- Yearly need: 200, one for each hospital delivery robot.
- Job: the floor of the cargo space, which one technician takes out to reach battery and electronics.
- Datum: middle of the floor, lengthwise and from front to back rail.
- Two frame tubes, 25 mm wide, run lengthwise with their middles 377 mm apart. A 1 mm steel rim lies on them. The short ends have only that rim under them.
- Threads: closed M5 nuts in both tubes, 4.5 mm inward of each tube's middle, at 0 and ±240 mm lengthwise.
- Walls: 574 mm apart lengthwise; the back wall is 196 mm from the datum, and the floor's open front edge 202 mm. A soft seal about 3 mm wide fills the joint round the edge.
- Load: up to 400 N of goods, slid in and out.
- Wiped with disinfectant; spills must stay above.

Goods slide across this floor, so it has to be flat, with nothing standing up. A plain plate with six countersunk M5 holes does that. The countersinks are 11.2 mm wide and 2.9 mm deep, which a 4 mm plate takes with metal left under the head.

The short ends have no tube beneath, so I count only on the front and back rails, 352 mm apart. With 400 N spread over the plate, the bending moment is 400 x 352 / 8 = 17,600 N mm. Across 569 mm of width this gives 12 MPa and a sag of about 1 mm.

The plate measures 391 x 569 mm. That leaves 2.5 mm to the end walls and the back wall, in which the 3 mm seal is squeezed. Corners are rounded at 4 mm.

Aluminium 5052 keeps it to 2.4 kg, light enough to lift out with one hand, and left bare it has no paint for sliding goods to scrape off. Flush in its seal it gives the fingers no hold, so once the screws are out, a hand suction cup lifts it clear of the seal and draws it out through the open front. It is laser-cut, and the screw seats are countersunk afterwards.

The part in build123d (millimetres):

```python
"""Floor hatch. x runs from the front rail to the back rail, y lengthwise. The middle of the floor lies at x = 12, y = -20, and the plate's underside at z = 272."""

from build123d import *

PAN_Z = 246
DOOR_Y = -20
TUBE = 25
FRAME_X = (-176.5, 200.5)
ROOF_Z = 1000
LINER_T = 1
HATCH_XS = (-185.5, 205.5)
HATCH_HALF = 284.5
HATCH_T = 4
HATCH_SCREW_Y = 240
HATCH_SCREW_IN = 4.5
CLEAR = {3: 3.4, 4: 4.5, 5: 5.5, 6: 6.6, 8: 9}
SOCKET, BUTTON, COUNTERSUNK = "ISO4762", "ISO7380", "ISO10642"
HEADS = {SOCKET: {3: (5.5, 3, 2.5), 4: (7, 4, 3), 5: (8.5, 5, 4), 6: (10, 6, 5), 8: (13, 8, 6)},  # diameter, height, key
         BUTTON: {3: (5.7, 1.65, 2), 4: (7.6, 2.2, 2.5), 5: (9.5, 2.75, 3), 6: (10.5, 3.3, 4), 8: (14, 4.4, 5)},
         COUNTERSUNK: {5: (11.2, 3.1, 3)}}
UP = (0, 0, 1)


def facing(point, way, x_dir=None):
    """A place at point whose z axis points that way."""
    return Plane(origin=point, x_dir=x_dir, z_dir=way).location


def rounded(corners, radius=0):
    """A sketch through corners (u, v) or (u, v, radius)."""
    with BuildSketch(mode=Mode.PRIVATE) as outline:
        area = sum(a[0] * b[1] - a[1] * b[0] for a, b in zip(corners, corners[1:] + corners[:1]))
        Polygon(*[c[:2] for c in (corners if area > 0 else corners[::-1])], align=None)
        for u, v, *own in corners:
            if r := own[0] if own else radius:
                fillet(outline.vertices().sort_by_distance((u, v, 0))[0], r)
    return outline.sketch


def window(xs, ys, radius, z, mode=Mode.SUBTRACT):
    """A level rectangle between pairs of coordinates, with round corners."""
    extrude(Plane.XY.offset(z[0]) * rounded([(xs[0], ys[0]), (xs[1], ys[0]), (xs[1], ys[1]), (xs[0], ys[1])], radius), z[1] - z[0], mode=mode)


def grid(xs, ys, z, way=UP):
    return [facing((x, y, z), way) for x in xs for y in ys]


def pair(half, middle=0):
    return (middle - half, middle + half)


RAIL_ZS = (PAN_Z + TUBE / 2, ROOF_Z - TUBE / 2)
HATCH_Z, HATCH_SCREW_VS = RAIL_ZS[0] + TUBE / 2 + LINER_T, (-HATCH_SCREW_Y, 0, HATCH_SCREW_Y)
HATCH_SCREWS = grid((FRAME_X[0] + HATCH_SCREW_IN, FRAME_X[1] - HATCH_SCREW_IN), [DOOR_Y + v for v in HATCH_SCREW_VS], HATCH_Z + HATCH_T)

with BuildPart() as hatch:
    window(HATCH_XS, pair(HATCH_HALF, DOOR_Y), 4, (HATCH_Z, HATCH_Z + HATCH_T), Mode.ADD)
    with Locations(*HATCH_SCREWS):
        CounterSinkHole(CLEAR[5] / 2, HEADS[COUNTERSUNK][5][0] / 2, HATCH_T + 1, 90)

result = hatch.part
```
